The middle stage of a robot's telescopic lift carries four size 20 rails, 760 mm long and 20 wide, on its side faces 51 mm from the axis, and passes 400 Nm of tipping between them. From its foot, the rails start at z 21, y ±32, with M5 screws every 60 mm from z 41; buffers need M8 threads at z 13 and 789 (y 32) and z 10 and 792 (y -32), a 16 mm pin across at z 784 lifts the mast, a lid at z 802 is held by M5 screws at (±46, ±46), and an energy chain, 30 x 15 mm, loops over the top from front to back at a radius of 60.5 about z 758. Lowered, the mast slides over a fixed drive 88 mm across; 100 are needed a year.

The mast must be stiff, hollow and straight along four rails. A square extrusion in 6063-T6, 102 mm across when finished and 802 long, gives the shape with little machining.

The inside decides the walls. They are 5 mm, which leaves 2 mm round the 88 mm drive at the closest points. Behind the rails the sides thicken to 10 mm, where the drive's round shape leaves room. The rails' M5 threads can so be two diameters deep, and the lid's screws find metal in the corners.

An extruded face is not true enough for rails, so their seats are milled. The profile is therefore extruded 104 mm across the two sides that carry them, and each side is milled down by 1 mm. A ridge 5 mm wide and 1 high is left beside each rail, and the rail is pushed against it, which sets it parallel without a gauge.

At the top, front and back are notched 36 mm wide and 34 deep, with 6 mm corners. The energy chain passes there with 3 mm on each side.

The model, in CadQuery:

```python
"""Core mast. A square hollow extrusion round the screw, thickened where the four rails lie on milled seats."""

import cadquery as cq

TAP_DEPTH = 12
MAST_STOCK = 1
CORE_HALF = 51
CORE_WALL = 5
CORE_PAD = 10
CORE_LENGTH = 802
CORE_SCREWS = [(x * (CORE_HALF - CORE_PAD / 2), y * (CORE_HALF - CORE_PAD / 2)) for x in (1, -1) for y in (1, -1)]
RAIL_Y = 32
RAIL_START = 21
RAIL_LENGTH = 760
RAIL_WIDTH = 20
RAIL_PITCH = 60
RAIL_HOLES, RAIL_EDGE = [20 + RAIL_PITCH * k for k in range(13)], 5  # each rail lies against a milled ridge of this width
BUFFER = (16, 36, 10)
OVERRUN = 3  # the top stage's buffers, at y -32, stand so much further out at each end; those at y 32 end the travel first, and the chains that raise the top stage stay taut
BUFFER_AT = {y: (RAIL_START - BUFFER[0] / 2 - more, RAIL_START + RAIL_LENGTH + BUFFER[0] / 2 + more) for y, more in ((RAIL_Y, 0), (-RAIL_Y, OVERRUN))}
SHEAVE_AT = 784
PIN_D = 16
LOOP_SLOT = 36
LOOP_NOTCH = 34
LOOP_CORNER = 6


def corners(x, y):
    return [(x, y), (-x, y), (-x, -y), (x, -y)]


def cross_holes(points, d):
    """Rods along x through the whole mast, at points (y, z)."""
    return cq.Workplane("YZ").pushPoints(points).circle(d / 2).extrude(FAR, both=True)


FAR = 1000
RAIL_SCREWS = [(y, RAIL_START + z) for y in (RAIL_Y, -RAIL_Y) for z in RAIL_HOLES]
BUFFER_POINTS = [(y, z) for y, ends in BUFFER_AT.items() for z in ends]
RIDGE_Y = RAIL_Y - (RAIL_WIDTH + RAIL_EDGE) / 2

thin, thick, start = CORE_HALF - CORE_WALL, CORE_HALF - CORE_PAD, RAIL_Y - 8
half = [(thick, -thin), (thick, -start), (thin, 5 - start), (thin, start - 5), (thick, start), (thick, thin)]
bore = (
    cq.Workplane("XY")
    .polyline(half + [(-x, -y) for x, y in half])
    .close()
    .extrude(CORE_LENGTH)
    .edges("|Z")
    .fillet(2)
)
ridges = (
    cq.Workplane("XY", origin=(0, 0, RAIL_START + 1))
    .pushPoints(corners(CORE_HALF, RIDGE_Y))
    .rect(2 * MAST_STOCK, RAIL_EDGE)
    .extrude(RAIL_LENGTH - 2)
)
loop_notch = (
    cq.Workplane("XY")
    .box(LOOP_SLOT, 2 * FAR, 2 * LOOP_NOTCH)
    .edges("|Y")
    .fillet(LOOP_CORNER)
    .translate((0, 0, CORE_LENGTH))
)
end_taps = (
    cq.Workplane("XY", origin=(0, 0, CORE_LENGTH))
    .pushPoints(CORE_SCREWS)
    .circle(5 / 2)
    .extrude(-TAP_DEPTH)
)

result = (
    cq.Workplane("XY")
    .rect(2 * CORE_HALF, 2 * CORE_HALF)
    .extrude(CORE_LENGTH)
    .cut(bore)
    .union(ridges)
    .cut(loop_notch)
    .cut(cross_holes(RAIL_SCREWS, 5))
    .cut(cross_holes(BUFFER_POINTS, 8))
    .cut(cross_holes([(0, SHEAVE_AT)], PIN_D))
    .cut(end_taps)
)
```
